- Cables cross a wedge-shaped gap between a terminal box and a round column at the foot of a painting robot. This part covers them from paint mist and feet.
- Datum: column axis and the base plate's top.
- Column: Ø426, with a cable window 45 to 165 mm high.
- Terminal box: flat back wall 222 mm in front of the axis, with an opening from 20 to 130 mm left of the axis at the same height.
- The gap is 9 mm wide at the axis and 57 mm wide 135 mm to the left.
- The base plate closes it from below.
- One per machine, 100 a year. It stays on for life; the cables are reached from both windows.

Only the left side and the top of the wedge are wide enough to matter, so the cowl is a single L of 2 mm DC01 sheet with one bend.

The side stands 135 mm left of the axis, 5 mm beyond the box's opening. The top lies 170 mm above the base plate, 5 mm over both windows, and runs to 15 mm from the axis. There the gap has shrunk to about 10 mm and is left open.

The top's rear edge is cut to a Ø430 curve, which leaves 2 mm to the column. The side ends about 4 mm short of the column, so an uneven rolled shell cannot push the cowl into the box's place there. A top cut to the column's own Ø426 would have no gap at all: where the shell stands 1 mm proud, it would push the cowl about 1 mm into that place.

It is laser-cut, bent and tumbled, which takes the burr off edges near cables. Then it is welded to base plate and box and painted with them. No screws are needed, since nothing behind it is serviced from this side.

CAD program (CadQuery, mm):

```python
"""Cable cowl. The z axis is the column's; z = 0 is the floor, 55 mm below the base plate's top."""

import cadquery as cq

PLATE_Z = 35
FLOOR = 20
FLOOR_Z = PLATE_Z + FLOOR
COLUMN_D = 426
COLUMN_GAP = 2  # from the top's rear edge to the column, whose shell may stand 1 mm proud
SHEET = 2
TERMINAL = (-280, 15, -400, -222, 305)  # from x, to x, front, back, top
COWL = (-135, -15, -169, 225)  # over the cables between terminal box and column: from x, to x, end of its side, top

x0, x1, end, top = COWL

# Bends have an inside radius of SHEET.
cowl = (
    cq.Workplane("XZ", origin=(0, end, 0))
    .moveTo(x0, FLOOR_Z)
    .lineTo(x0, top - SHEET)
    .tangentArcPoint((SHEET, SHEET))
    .lineTo(x1, top)
    .lineTo(x1, top + SHEET)
    .lineTo(x0 + SHEET, top + SHEET)
    .tangentArcPoint((-2 * SHEET, -2 * SHEET))
    .lineTo(x0 - SHEET, FLOOR_Z)
    .close()
    .extrude(end - TERMINAL[3])
)
column = cq.Workplane("XY", origin=(0, 0, top)).circle(COLUMN_D / 2 + COLUMN_GAP).extrude(SHEET)

result = cowl.cut(column)
```
